Datum: middle of the front edge, on the bench; x right, y back, z up (mm).

- Outer cover of a 230 V bench heater, at most 230 wide and 220 deep.
- A block of 152 x 95, up to 165 °C, drops in from above, centred at (0, 81).
- Under the opening, a gasket needs a flat face at z 90, reaching out to 167 x 110.5.
- A steel box hangs from M3 screws at (±84, 11) and (±84, 151), z 76.
- The floor takes 2.9 mm screws at (±88, 178), z 9.
- Rear: mains inlet (body 27 x 31, two M3 screws 36 apart), switch (12.7 x 19), air outlet. Left: two M8 sockets with noses up to 17 long, kept within the outline.
- M8 stand rod from above at (-62, 169).
- A console's tongue, 36 x 16, enters the front at z 20 as far as y 7; the heater must lift off it. Behind the front wall, a hood on the floor and the socket in it close this space off from the inside.
- Drips must miss mains parts. Wiped with ethanol.
- 1,500 a year.

The mouth comes within a few millimetres of a block at 165 °C, and the cover surrounds mains parts. I choose flame-retardant PBT-GF30, moulded with 2.5 mm walls; PC-ABS would soften there.

The rim stands 5 mm above the deck, so liquid on the deck doesn't run into the opening. Its mouth narrows to 158.7 x 102.2 mm, which leads the block in with 3.3 mm a side to spare.

The rear is cut back between a ledge and an overhang. The connectors sit in a box 164 mm wide, so the side sockets' noses stay within the 207 mm outline. Two gabled ribs lead what runs down the wall past inlet, switch and vents. They stand out only to y 192.5, though: drops that fall from the overhang's edge, at y 193.1, would miss them and could land on the switch's rocker, which reaches y 194, and on the plugged cord. So the deck has a ridge 3 mm high and 2 mm wide at y 188 to 190, from x -77 to 77: liquid that runs back to it leaves the deck to either side of the mains parts. One slide forms this recess; the side holes lie across its pull and are drilled.

Bosses reach down to z 76 for heat-set M3 inserts, and a raised boss takes the M8 one. The front opening goes right through the wall. It flares at 25 degrees to guide the tongue into the floor's hood and is open below, so the heater lifts straight off.

The model, in FreeCAD:

```python
"""Housing."""

import FreeCAD as App
import Part
from FreeCAD import Vector
from math import cos, radians, sin, tan

WALL = 2.5
DRAFT = 0.6
PILOT, CLEAR, BOSS_D = 2.3, 3.4, 6  # pilot and boss for 2.9 thread-forming screws, clearance for the inlet's M3 screws
WIDTH, DEPTH, CORNER, EAVE_CORNER, TAPER = 207, 195, 20, 24, 1.3
SKIRT_Z, LEDGE_Z, DECK_Z, RIM_Z = 2, 21, 87.5, 92.5
RIM_W, RIM_D, RIM_Y, RIM_R, RIM_BEVEL = 191, 135, 74.5, 10, 32
RELIEF_W, RELIEF_D = 107, 2  # the rim's front is set back here, for a finger under a lid
BAY_Y, MOUTH_W, MOUTH_D, MOUTH_BEVEL = 81, 161, 104.5, 25
SHOULDER_Y, EAVE_Z = 160.5, 84.3
BACK_W, BACK_Y = 164, 189  # connector box between ledge and overhang
STAND = (-62, 169)
STAND_H = 2.7
SOCKET_Y, LINK_Z, PROBE_Z, SOCKET_HOLE = 175, 33, 62, 8.2
INLET, INLET_PITCH, SWITCH = (48, 60), 36, (14, 64)  # x and z
GABLE_X, GABLE_W, GABLE_Z, GABLE_RISE, GABLE_T = 38, 72, 77.5, 3.5, 1.6  # ribs that lead drips past inlet, switch and vents
RIDGE_W, RIDGE_D, RIDGE_H, RIDGE_Y = 154, 2, 3, 189  # keeps liquid on the deck from the overhang's edge above them
HANGER_INSERT, STAND_INSERT = (3, 4.6, 5.7), (8, 10.2, 12.7)  # thread, knurl and length of the heat-set inserts
BITE = 0.5  # by which an insert's hole is narrower at its mouth than the knurl
DOCK_Y = 7
DOCK_Z = 20
DOCK_FLARE = 25
DOCK_HEADROOM = 1.2
PLATE_W = 167
PLATE_D = 110.5
BOSS_Z = 76
HANGERS = [(x, y) for x in (-84, 84) for y in (-70, 70)]
BASE_SCREWS, BASE_SCREW_Z = [(-88, 178), (88, 178)], 9
TONGUE_W = 36
TONGUE_H = 16


def place(x, y, turn=0):
    return App.Placement(Vector(x, y, 0), App.Rotation(Vector(0, 0, 1), turn))


BAY = place(0, BAY_Y)
BACK = App.Placement(Vector(0, BACK_Y, 0), App.Rotation(Vector(1, 0, 0), -90))  # x across, y down, z outward
SIDE = place(-BACK_W / 2, SHOULDER_Y, -DRAFT) * place(0, SOCKET_Y - SHOULDER_Y)


def lean(length, angle=DRAFT):
    return length * tan(radians(angle))


def outline(corners, z):
    """A closed wire at height z round corners (x, y, r), each rounded with its r."""
    points = [Vector(x, y, z) for x, y, r in corners]
    bends = []
    for i, (x, y, r) in enumerate(corners):
        before = (points[i - 1] - points[i]).normalize()
        after = (points[(i + 1) % len(points)] - points[i]).normalize()
        inward = (before + after).normalize()
        half = before.getAngle(after) / 2
        run = r / tan(half)
        bends.append((points[i] + before * run, points[i] + inward * (r / sin(half) - r), points[i] + after * run))
    edges = []
    for i, (start, middle, end) in enumerate(bends):
        if corners[i][2]:
            edges.append(Part.Arc(start, middle, end).toShape())
        edges.append(Part.LineSegment(end, bends[(i + 1) % len(bends)][0]).toShape())
    return Part.Wire(edges)


def rectangle(w, d, front_r, rear_r, at, z):
    x, y = at
    return outline([(x - w / 2, y - d / 2, front_r), (x + w / 2, y - d / 2, front_r),
                    (x + w / 2, y + d / 2, rear_r), (x - w / 2, y + d / 2, rear_r)], z)


def slab(w, d, r, start, end, taper=0, at=(0, 0), on=App.Placement()):
    """A rounded pad or pocket from z = start to z = end, narrowing on its way."""
    less = lean(abs(end - start), taper)
    wires = [rectangle(w, d, r, r, at, start),
             rectangle(w - 2 * less, d - 2 * less, r - less, r - less, at, end)]
    return Part.makeLoft(wires, True, True).transformed(on.toMatrix())


def pins(spots, d, root, tip, draft=DRAFT):
    """Bosses or cored holes from z = root to z = tip, d across at the tip and drafted toward the root."""
    radii = (d / 2 + lean(abs(tip - root), draft), d / 2)
    low, high = radii if tip > root else radii[::-1]
    return [Part.makeCone(low, high, abs(tip - root), Vector(x, y, min(root, tip))) for x, y in spots]


def top_edges(part):
    return max(part.Faces, key=lambda face: face.CenterOfMass.z).OuterWire.Edges


def in_bay(spots):
    return [(x, BAY_Y + y) for x, y in spots]


def round_bay(xs, ys, w, d):
    """Places on the long sides of a rectangle at xs and on its short sides at ys, each with its y outward."""
    return [place(0, 0, turn) * place(along, across / 2) for turn, across, spots in ((0, d, xs), (90, w, ys), (180, d, xs), (270, w, ys)) for along in spots]


def recess(inset):
    """What is cut away between ledge and overhang, round the connector box."""
    far, run = DEPTH + 40, DEPTH + 40 - SHOULDER_Y
    profile = [(SHOULDER_Y - inset, LEDGE_Z - inset), (far, LEDGE_Z - inset - lean(run, 1)),
               (far, EAVE_Z + inset + lean(run, 1)), (SHOULDER_Y - inset - lean(EAVE_Z - LEDGE_Z, TAPER), EAVE_Z + inset)]
    points = [Vector(-WIDTH, y, z) for y, z in profile]
    gap = Part.Face(Part.makePolygon(points + points[:1])).extrude(Vector(2 * WIDTH, 0, 0))
    wires = []
    for z, less in ((LEDGE_Z - 5, 0), (LEDGE_Z - 5 + RIM_Z, lean(RIM_Z) if inset else 0)):
        half, back = BACK_W / 2 - 0.9 * inset - less, BACK_Y - 0.9 * inset - less
        r = 5 - inset - less
        wires.append(outline([(s * (half - lean(y - SHOULDER_Y)), y, corner) for s, y, corner in
                              ((-1, BAY_Y, 0), (1, BAY_Y, 0), (1, back, r), (-1, back, r))], z))
    return gap.cut(Part.makeLoft(wires, True, True))


def relief(front, z):
    """What sets the rim's front back: a notch that widens upward with the bevel, round its inner corners."""
    angle = 40
    up = Vector(0, 0, RIM_Z - DECK_Z)
    half = RELIEF_W / 2 + RELIEF_D
    inner = half - 2 * RELIEF_D / tan(radians(angle))
    corners = [Vector(half, front - RELIEF_D, z), Vector(inner, front + RELIEF_D, z),
               Vector(-inner, front + RELIEF_D, z), Vector(-half, front - RELIEF_D, z)]
    parts = [Part.Face(Part.makePolygon(corners + corners[:1])).extrude(up)]
    for start, end in zip(corners, corners[1:]):
        along = end - start
        out = Vector(along.y, -along.x, 0).normalize() * lean(up.z, RIM_BEVEL)
        parts.append(Part.Face(Part.makePolygon([start, start + up + out, start + up, start])).extrude(along))
        if end != corners[-1]:
            wedge = Part.Face(Part.makePolygon([end, end + up + out, end + up, end]))
            parts.append(wedge.revolve(end, Vector(0, 0, 1), angle))
    return parts


def housing_form(inset=0):
    """The housing's outside or, with an inset, the room in it."""
    wires = []
    for z, rear_r in ((SKIRT_Z, CORNER), (DECK_Z - inset, EAVE_CORNER)):
        less = inset + lean(z - SKIRT_Z, TAPER)
        wires.append(rectangle(WIDTH - 2 * less, DEPTH - 2 * less, CORNER - less, rear_r - inset, (0, DEPTH / 2), z))
    form = Part.makeLoft(wires, True, True)
    form = form.makeFillet(1 if inset else 2.3, top_edges(form))

    deck = DECK_Z - inset
    rim = slab(RIM_W - 1.1 * inset, RIM_D - 1.1 * inset, RIM_R - 0.55 * inset,
               deck, deck + RIM_Z - DECK_Z, RIM_BEVEL, (0, RIM_Y))
    rim = rim.cut(relief(RIM_Y + 0.55 * inset - RIM_D / 2, deck))
    rim = rim.makeFillet(1.5, top_edges(rim))
    return form.fuse(rim).removeSplitter().cut(recess(inset))


def housing_room():
    """The room in the housing with its bosses and ribs."""
    bosses = pins(in_bay(HANGERS), 10, RIM_Z, BOSS_Z)
    bosses += pins([STAND], 18, RIM_Z, BOSS_Z - 1.5)
    bosses += pins(BASE_SCREWS, BOSS_D, LEDGE_Z, BASE_SCREW_Z)
    holes = pins(BASE_SCREWS, PILOT, BASE_SCREW_Z, BASE_SCREW_Z + 8.5)
    ribs = []
    for spot in round_bay([-45, 45], [-31, 31], PLATE_W, PLATE_D):  # these ribs centre the gasket and the wall of the block's bay, which presses on it from below
        ribs.append(slab(1.7, 24, 0.5, RIM_Z, 83.5, DRAFT, (0, 12), BAY * spot))
    for x, y in in_bay(HANGERS):
        rear = y > BAY_Y
        ribs.append(slab(3, 8, 0.5, RIM_Z, BOSS_Z + 1, DRAFT, (x, y + (7 if rear else -7))))
        end = DECK_Z - 2 * rear
        holes += pins([(x, y)], HANGER_INSERT[1] - BITE - 2 * lean(end - BOSS_Z), BOSS_Z, end)
    return housing_form(WALL).cut(bosses).cut(ribs).fuse(holes)


def dock_pocket():
    """Flared, so that it leads the console's tongue in and can't pry it, and open below, so that the module lifts off it."""
    half, back = TONGUE_W / 2 + 0.2, DOCK_Y + 0.3
    top = DOCK_Z + TONGUE_H / 2 + DOCK_HEADROOM
    wires = []
    for z, less in ((SKIRT_Z, 0), (top, lean(top - SKIRT_Z))):
        wires.append(outline([(s * (half + lean(back - y, DOCK_FLARE) - less / cos(radians(DOCK_FLARE))), y, 0)
                              for s, y in ((-1, -2), (1, -2), (1, back - less), (-1, back - less))], z))
    return Part.makeLoft(wires, True, True)


def back_openings():
    """Inlet, switch and vents."""
    y, depth = BACK_Y - 4, Vector(0, 4, 0)
    openings = [slab(27.5, 31.5, 1, -4, 0, at=(INLET[0], -INLET[1]), on=BACK)]
    for x in (INLET[0] - INLET_PITCH / 2, INLET[0] + INLET_PITCH / 2):
        openings.append(Part.makeCylinder(CLEAR / 2, 4, Vector(x, y, INLET[1]), Vector(0, 1, 0)))
    openings.append(Part.makeBox(13, 4, 19.3, Vector(SWITCH[0] - 13 / 2, y, SWITCH[1] - 19.3 / 2)))
    r, reach = 2.5 / 2, (21 - 2.5) / 2
    slot = Part.Wire([
        Part.LineSegment(Vector(r, y, -reach), Vector(r, y, reach)).toShape(),
        Part.Arc(Vector(r, y, reach), Vector(0, y, reach + r), Vector(-r, y, reach)).toShape(),
        Part.LineSegment(Vector(-r, y, reach), Vector(-r, y, -reach)).toShape(),
        Part.Arc(Vector(-r, y, -reach), Vector(0, y, -reach - r), Vector(r, y, -reach)).toShape(),
    ])
    vent = Part.Face(slot).extrude(depth)
    for i in range(10):
        for z in (51.5 - 13, 51.5 + 13):
            openings.append(vent.translated(Vector(-GABLE_X + 6 * (i - 4.5), 0, z)))
    return openings


def gable(x):
    wires = []
    for z, less in ((0, 0), (3.5, lean(3.5, 2))):
        half = GABLE_W / 2 - less
        roof = [(along, -GABLE_RISE * (1 - abs(along) / (GABLE_W / 2))) for along in (-half, 0, half)]
        wires.append(outline([(along, y - GABLE_T + less, 0) for along, y in roof]
                             + [(along, y - less, 0) for along, y in roof[::-1]], z))
    return Part.makeLoft(wires, True, True).transformed((BACK * place(x, -GABLE_Z)).toMatrix())


def housing_moulding():
    housing = housing_form().fuse(Part.makeCone(10, 8, STAND_H, Vector(STAND[0], STAND[1], DECK_Z)))
    housing = housing.cut(housing_room())
    housing = housing.cut(slab(MOUTH_W, MOUTH_D, 3, RIM_Z, RIM_Z - WALL, MOUTH_BEVEL, (0, BAY_Y)))
    deep = STAND_INSERT[2] + 1
    housing = housing.cut(pins([STAND], STAND_INSERT[1] - BITE - 2 * lean(deep), DECK_Z + STAND_H, DECK_Z + STAND_H - deep))
    housing = housing.cut(dock_pocket())
    housing = housing.cut(back_openings())
    ridge = slab(RIDGE_W, RIDGE_D, 0.5, DECK_Z, DECK_Z + RIDGE_H, DRAFT, (0, RIDGE_Y))
    return housing.fuse([gable(-GABLE_X), gable(GABLE_X), ridge])


def socket_hole(z):
    """A hole through the connector box's left wall."""
    return Part.makeCylinder(SOCKET_HOLE / 2, 8, Vector(-4, 0, z), Vector(1, 0, 0)).transformed(SIDE.toMatrix())


housing = housing_moulding().cut([socket_hole(LINK_Z), socket_hole(PROBE_Z)])

result = housing.removeSplitter()
Part.show(result)
```
